A toy robot's right hand is a closed fist that holds nothing but gets pulled and twisted. It closes the lower end of the forearm. Heights are from that end, on the forearm's axis.

- Forearm: a rounded square 22.6 mm across with a 1.5 mm wall. A key 1.4 mm wide stands inside its rear wall, from 0.4 mm up, and reaches in to 8.5 mm from the axis.
- Arm's inner stem: ends 4 mm below the datum. A 2 mm screw comes 6.4 mm out of it and must clamp the forearm between stem and fist.
- Hand plate on the side away from the body: an oval 18 mm wide and 20 high about its peg, but cut off flat 0.15 mm below the datum, which leaves 15.9 of its height. It is bonded in a seat 0.7 mm deep, with a 2.4 mm peg 6 mm below the datum.
- Load: 16 N sideways at the fingertips, at most 20 mm down.
- Age six and up; no sharp edges.
- 60,000 a year.

Thumb and two fingers are domes on a rounded body, on the side toward the robot, so the fist reads as closed without any gap to trap things. The body is 21.8 mm across and ends 19.1 mm below the wrist.

A 2.2 mm spigot centres it in the forearm with about 0.1 mm of play, and a 1.6 mm slot takes the key against twisting.

Inside, a 4 mm boss rises toward the stem and ends 0.3 mm short of it, 4.3 mm below the datum. A boss as high as the stem's end would meet it while the fist is still 0.02 mm short of the forearm, and the screw wouldn't clamp the forearm. The pilot hole is 9.2 mm deep for 6.1 mm of screw. A 16 N pull at the tip makes 16 × 19.1 = 306 N mm, and prying over the wrist's edge, 10.6 mm away, puts 29 N on the screw.

The wall is 2.4 mm and thins to 1.9 at the wrist, so 1.7 remains under most of the plate's seat and 1.2 at its top. The seat has 0.1 mm of room all round and a 2.5 mm peg hole.

Coloured ABS takes knocks and needs no paint. The mould parts through thumb and fingers, and a slide forms the plate's seat.

The part in build123d (millimetres):

```python
"""Fist right. Its origin is on the forearm's axis, 7.5 mm below the forearm's lower end; Z points up and -Y to the front.
FORK_END, WRIST_Z, FIST_Z and the heights in FOREARM are measured from the elbow."""

import math
from functools import cache
from build123d import *

LIMB_WALL = 1.5
DRAFT, LEAST_DRAFT = 1.0, 0.65
PILOT_D = 1.6
BOSS_D = 4.0
PEG_D = 2.4
FORK_END = -26
WRIST_Z = -22
FOREARM = [(WRIST_Z, -11.3, 11.3, -11.3, 11.3, 2.3), (-15, -11, 11, -11, 11, 2.3), (-8, -10, 10, -10, 10, 2.3), (-3, -8.7, 8.7, -8.6, 8.6, 2.3)]
FIST_Z, FIST = -29.5, (10.9, 10.9, 10.9, 17, 11.6, 2.3, 3, 2.4)
THUMB_AT, THUMB = (-6.2, -6.2, 0), (4.3, 4.3, 4.3, 5, 5, 2, 2, 2)
FINGERS_AT, FINGER = [(-8.6, -0.4, 0), (-8.1, 3.8, 0)], (4.1, 3, 3, 5, 6, 2, 2, 2)
FIST_WALL = 2.4
WRIST_SPIGOT = 2.2
PLATE = (18, 20)
PLATE_SUNK, PLATE_PEG_Z = 0.7, 1.5
SLOPE, LEAST_SLOPE = (math.tan(math.radians(angle)) for angle in (DRAFT, LEAST_DRAFT))


def ring(z, x0, x1, y0, y1, n, widest=0):
    """A level outline between an ellipse (n = 2) and a rectangle."""
    points = []
    for k in range(24):
        s, c = math.sin(math.radians(15 * k + 7)), math.cos(math.radians(15 * k + 7))
        r = (abs(s) ** n + abs(c) ** n) ** (-1 / n)
        points.append((widest + r * s * (x1 - widest if s > 0 else widest - x0), r * c * (y1 if c > 0 else -y0), z))
    return Wire([Edge.make_spline(points, periodic=True, parameters=list(range(25)))])


@cache
def egg(size, wall=0):
    """A smooth closed body, wall inside its size."""
    half, front, back, up, down = (v - wall for v in size[:5])
    rings = []
    for k in range(16):
        t = math.radians(-87 + 174 * k / 15)
        n = size[6] if t > 0 else size[7]
        r = (abs(math.sin(t)) ** n + math.cos(t) ** n) ** (-1 / n)
        s = r * math.cos(t)
        rings.append(ring(r * math.sin(t) * (up if t > 0 else down), -half * s, half * s, -front * s, back * s, size[5]))
    return Solid.make_loft(rings)


def post(d, tip, root, slope=SLOPE):
    """A boss or a cored hole: d across at its tip, with draft toward its root."""
    way = Vector(root) - Vector(tip)
    return Solid.make_cone(d / 2, d / 2 + slope * way.length, way.length, Plane(tip, z_dir=way))


def pilot(mouth, bottom, d=PILOT_D):
    """A cored hole in which a screw forms its thread."""
    way = Vector(bottom) - Vector(mouth)
    r = d / 2 + 0.04
    return Solid.make_cone(r, r - way.length * LEAST_SLOPE, way.length, Plane(mouth, z_dir=way))


def rod(d, start, end):
    way = Vector(end) - Vector(start)
    return Solid.make_cylinder(d / 2, way.length, Plane(start, z_dir=way))


def block(x, y, z):
    """A box between pairs of limits."""
    return Solid.make_box(*(abs(b - a) for a, b in (x, y, z)), Plane((min(x), min(y), min(z))))


def plate_prism(grow=0):
    with BuildPart() as part:
        with BuildSketch(Plane.YZ.offset(2)):
            with Locations((0, PLATE_PEG_Z)):
                Ellipse(PLATE[0] / 2 + grow, PLATE[1] / 2 + grow)
        extrude(amount=15)
    return part.solid()


@cache
def make_fist_left():
    wrist = WRIST_Z - FIST_Z
    boss_end = FORK_END - FIST_Z - 0.3  # short of the stem, so that the screw clamps the forearm
    with BuildPart() as room:
        add(egg(FIST, FIST_WALL))
        split(bisect_by=Plane.XY, keep=Keep.BOTTOM)
        add(Solid.make_loft([ring(z, -r, r, -r, r, FIST[5]) for z, r in ((0, FIST[0] - FIST_WALL + 0.03), (12, FIST[0] - FIST_WALL + 0.25))]))
        add(post(BOSS_D, (0, 0, boss_end), (0, 0, -12)), mode=Mode.SUBTRACT)
    with BuildPart() as part:
        add(egg(FIST))
        split(bisect_by=Plane.XY.offset(wrist - 0.02), keep=Keep.BOTTOM)
        add(Pos(THUMB_AT) * egg(THUMB))
        for place in FINGERS_AT:
            add(Pos(place) * egg(FINGER))
        add(plate_prism(0.1).cut(egg(FIST, PLATE_SUNK)), mode=Mode.SUBTRACT)
        r = FOREARM[0][2] - LIMB_WALL - 0.12
        add(Solid.make_loft([ring(wrist - 0.02 + z, -s, s, -s, s, FIST[5]) for z, s in ((0, r + 0.05), (WRIST_SPIGOT, r - 0.03))]))
        add(room.part, mode=Mode.SUBTRACT)
        add(block((-0.8, 0.8), (7, 12), (wrist + 0.2, 15)), mode=Mode.SUBTRACT)
        add(pilot((0, 0, boss_end), (0, 0, -6)), mode=Mode.SUBTRACT)
        add(rod(PEG_D + 0.1, (6, 0, PLATE_PEG_Z), (12, 0, PLATE_PEG_Z)), mode=Mode.SUBTRACT)
    return part.part


piece = make_fist_left()

with BuildPart() as part:
    add(piece.solid().mirror(Plane.YZ))

result = part.part
```
